Toddlers will play a toy xylophone with a small beater. Please design its striking head, 50,000 a year.

It goes on a wooden handle that ends in a round tenon, 6.4 mm across and 12 mm long, behind a flat shoulder 7 mm across. Twelve shallow grooves run the full length of the tenon. The shoulder should close against the head, on its axis.

The head hits painted steel bars, 20 mm wide, at whatever angle the child manages. If it ever came off, it would be a choking hazard: the joint has to stand a straight pull of 90 N and a torque of 0.34 N m.

The packed beater lies in a channel 30 mm wide and deep. The head will be mouthed. Moulded plastic is ruled out.

A ball meets the bar in the same way at any angle. I make it 23.5 mm across, which fits the channel with room to spare, in maple: hard enough for a clear note and kinder to paint than metal.

The handle enters a blind socket, 6.5 mm across, and is glued. That leaves 0.05 mm of glue all round the tenon. The glue face is about 240 mm², so 90 N loads it to 0.4 MPa, and the torque to about the same. The socket is 13 mm deep, 1 mm more than the tenon, so spare glue has somewhere to go and the shoulder can close. About 10 mm of wood remains beyond it.

A flat cut across the ball at the socket's mouth is 7 mm wide, to match the shoulder.

The ball is drilled, turned and parted off from rod on one axis, then drum sanded. Oil protects the outside; the socket is kept bare so that the glue holds.

CAD program (FreeCAD, mm):

```python
"""Mallet ball."""

from math import sqrt
import FreeCAD as App
import Part
from FreeCAD import Vector

BALL_D = 23.5
HANDLE_D = 7
SOCKET_D = 6.5
GLUE_POCKET = 1
TENON_L = 12
BALL_R = BALL_D / 2
MOUTH_Z = sqrt(BALL_R**2 - (HANDLE_D / 2) ** 2)
SOCKET_DEPTH = TENON_L + GLUE_POCKET

ball = Part.makeSphere(BALL_R)
top = Part.makeBox(BALL_D, BALL_D, BALL_R, Vector(-BALL_R, -BALL_R, MOUTH_Z))
socket = Part.makeCylinder(
    SOCKET_D / 2, SOCKET_DEPTH, Vector(0, 0, MOUTH_Z - SOCKET_DEPTH)
)

result = ball.cut(top).cut(socket)
Part.show(result)
```
